- Each gun cable of an outdoor charger enters through a pocket sunk into the side wall. This part closes one side of the pocket; two are needed for each of four pockets.
- Datum: the wall's inner face, at the lower edge of the pocket's window.
- The pocket's back is a folded 2 mm steel sheet, 96 mm wide, as wide as the window. Its inner face runs through these points (depth, height): (0, 0), (120, 142), (51, 200), (0, 200) mm. The sheet lies outside this line.
- Wall and back are galvanised steel. The joints to both must keep water out of the cabinet (IP54); rain does get into the pocket.
- A tug of up to 300 N on the cable reaches the back.
- The next pocket on the same wall is 104 mm away.
- Our shop lasers, folds, welds and powder coats.
- 4,000 a year.

A plain flat plate is enough here: 2 mm galvanised steel, laser cut, with four straight edges and no fold. It stands against the end of the pocket's back, so the full 96 mm stays free for the gland and a spanner.

- **Weld land:** the plate reaches about 3 to 6 mm beyond the outside of the back. That leaves a ledge for a fillet weld from inside the cabinet. A plate cut flush would leave only an edge to melt.
- **Wall edge:** straight, from 12 mm below the window to 206 mm above its lower edge, so the seam runs past both ends of the pocket.
- **Both hands:** the plate is flat and has no countersinks or bends, so it fits either side of a pocket. One blank serves all eight places.
- **Load:** a downward or outward pull on the cable acts in the plane of the plate, where 2 mm is stiff.

It is powder coated with the body after welding.

The model, in OpenSCAD:

```openscad
// Pocket cheek.

$fn = 96;

SHEET = 2;
// from upright
POCKET_SLOPE = 40;
POCKET_FLOOR = 186;
POCKET_FACE = 90;

function polar(r, degrees) = r * [cos(degrees), sin(degrees)];

// A cable pocket from the side: depth from the wall and height above the window's lower edge.
knee = polar(POCKET_FLOOR, 90 - POCKET_SLOPE);
top = knee + polar(POCKET_FACE, 180 - POCKET_SLOPE);

land = 6;  // for the weld

module cheek() {
    linear_extrude(height = SHEET)
        polygon([
            [0, -2 * land],
            [knee[0] + 1.5 * land, knee[1] - 1],
            [top[0] + land / 2, top[1] + land],
            [0, top[1] + land]
        ]);
}

cheek();
```
